- Holds a renewable PTFE ring on the underside of a valve's disc holder.
- Datum: the metal shoulder that the nut tightens against, 24.85 mm across; distances run down from it.
- Stud: 3/4-16, undercut for the first 3 mm, threaded to 10.5 mm, then a plain end. A 4 mm split-pin hole lies at 14 mm, and the pin must sit right under the nut.
- PTFE ring: 25 mm hole, face level with the datum.
- Seat: 48 mm bore, which this part enters each time the valve shuts. The holder can shift 0.5 mm sideways.
- Duty: tightened to 40 N m; undone by a fitter at each disc change after months in hot, dirty water.
- 3,000 a year.

The seat's bore limits the width, and the PTFE ring wants as much cover as possible. Hexagon bar of 38.1 mm measures 44 mm over corners, so it clears the 48 mm bore by 2 mm a side, well beyond the 0.5 mm shift. Its chamfered face laps the ring by about 6 mm all round.

The height is 12 mm, which ends the nut exactly at the edge of the split-pin hole, so the pin stops it from coming off. It doesn't lock the nut: a 4 mm split pin is about 3.6 mm thick, and the 0.4 mm of play lets the nut turn back a quarter of a turn. Only the 40 N m keeps it tight; if it does slacken, the ring can drop by no more than that 0.4 mm. About 7.5 mm of full thread engages between the undercut and the stud's lead-in.

I use brass C360. It turns quickly from bar and is less likely than steel to seize on the stud in boiler water. Both ends are chamfered alike, so it can go on either way up.

The part in FreeCAD (millimetres):

```python
"""Disc nut. Heights run up from its lower face; the datum shoulder meets its upper face, at 12 mm."""

import math
import FreeCAD as App
import Part
from FreeCAD import Vector

INCH = 25.4
STUD_D = 0.75 * INCH
DISC_NUT_AF, DISC_NUT_HIGH, NUT_CHAMFER = 1.5 * INCH, 12, 1.5  # tightens on the pilot's shoulder, level with the disc's face


def corners(across_flats, sides=6):
    return across_flats / math.cos(math.pi / sides)


def section(*points):
    """Half of a round piece's section, through (diameter, height) corners and back along the axis."""
    outline = [(0, points[0][1]), *[(d / 2, z) for d, z in points], (0, points[-1][1])]
    return Part.Face(Part.makePolygon([Vector(x, 0, z) for x, z in outline + outline[:1]]))


def chamfered(across_flats, high, chamfer_high):
    """The turned outline that takes the corners off both ends of a hexagon."""
    face, over = across_flats - 1, corners(across_flats) + 0.2
    return [(face, 0), (over, chamfer_high), (over, high - chamfer_high), (face, high)]


def hexagon(across_flats, high, chamfer_high):
    turned = section(*chamfered(across_flats, high, chamfer_high)).revolve(Vector(0, 0, 0), Vector(0, 0, 1), 360)
    radius = corners(across_flats) / 2
    points = [
        Vector(radius * math.cos(i * math.pi / 3), radius * math.sin(i * math.pi / 3), 0)
        for i in range(6)
    ]
    prism = Part.Face(Part.makePolygon(points + points[:1])).extrude(Vector(0, 0, high))
    return prism.common(turned)


nut = hexagon(DISC_NUT_AF, DISC_NUT_HIGH, NUT_CHAMFER).cut(
    Part.makeCylinder(STUD_D / 2, DISC_NUT_HIGH + 2, Vector(0, 0, -1))
)

result = nut
Part.show(result)
```
